This is the perforated plate of a hand mincer, where a rotating knife shears the meat into strands of 4 to 6 mm. Datum: the outer face, z = 0, positive inward.

A ring nut with a 62 mm opening presses on z = 0. The knife, 62 mm across, rubs on the inner face at z = 5.6. The housing's recess is 70.2 mm across. A lug in it, 5 mm wide, reaches in from the wall to 31.75 mm off the axis, starts at z = 1.5 and must keep the plate from turning. A 9.4 mm pilot on the feed screw runs in the plate's centre.

Loads are 3 bar of meat pressure and, in a jam, 29 N·m. The plate is washed by hand and reground, and should fit other size 10 mincers. Yearly number: 20,000.

The knife rubs here all its life, so I choose 420 stainless, hardened to 54 HRC. Disc and notch are blanked from sheet. The holes are narrower than the plate is thick, which is hard on punches, so they are drilled. After hardening, both faces and the centre bore are ground.

There are 72 holes of 4.5 mm at a 6 mm pitch, in a hexagonal pattern that leaves 1.5 mm between them. The outermost edge is 29.75 mm off the axis, so the nut's flange, which starts at 31 mm, covers none. Together they open 1,145 mm², 38% of the nut's opening.

The rim is 69.9 mm, a loose fit in the recess. The bore is 9.5 mm, with 0.1 mm of play on the pilot. The notch, 5.4 mm wide and 4.2 mm deep, clears the lug at its sides and bottom; 1.5 mm radii keep its corners from cracking in the quench.

The model, in OpenSCAD:

```openscad
// Plate.

$fn = 96;

PLATE_D = 69.9;
PLATE_T = 5.6;
PLATE_BORE = 9.5;
HOLE_D = 4.5;
HOLE_PITCH = 6;
HOLE_FIELD = [11.5, 28];  // the holes lie between these radii
NOTCH_W = 5.4;
NOTCH_DEPTH = 4.2;
NOTCH_R = 1.5;

module plate_holes() {
    rise = HOLE_PITCH * sin(60);
    for (row = [-5:5], i = [-5:5]) {
        at = [(i + abs(row) % 2 / 2) * HOLE_PITCH, row * rise];
        if (HOLE_FIELD[0] < norm(at) && norm(at) < HOLE_FIELD[1])
            translate(at)
                circle(d = HOLE_D);
    }
}

module notch() {
    translate([0, -PLATE_D / 2])
        offset(r = NOTCH_R)
            offset(delta = -NOTCH_R)
                square([NOTCH_W, 2 * NOTCH_DEPTH], center = true);
}

module plate() {
    linear_extrude(height = PLATE_T)
        difference() {
            circle(d = PLATE_D, $fn = 240);
            circle(d = PLATE_BORE);
            plate_holes();
            notch();
        }
}

plate();
```
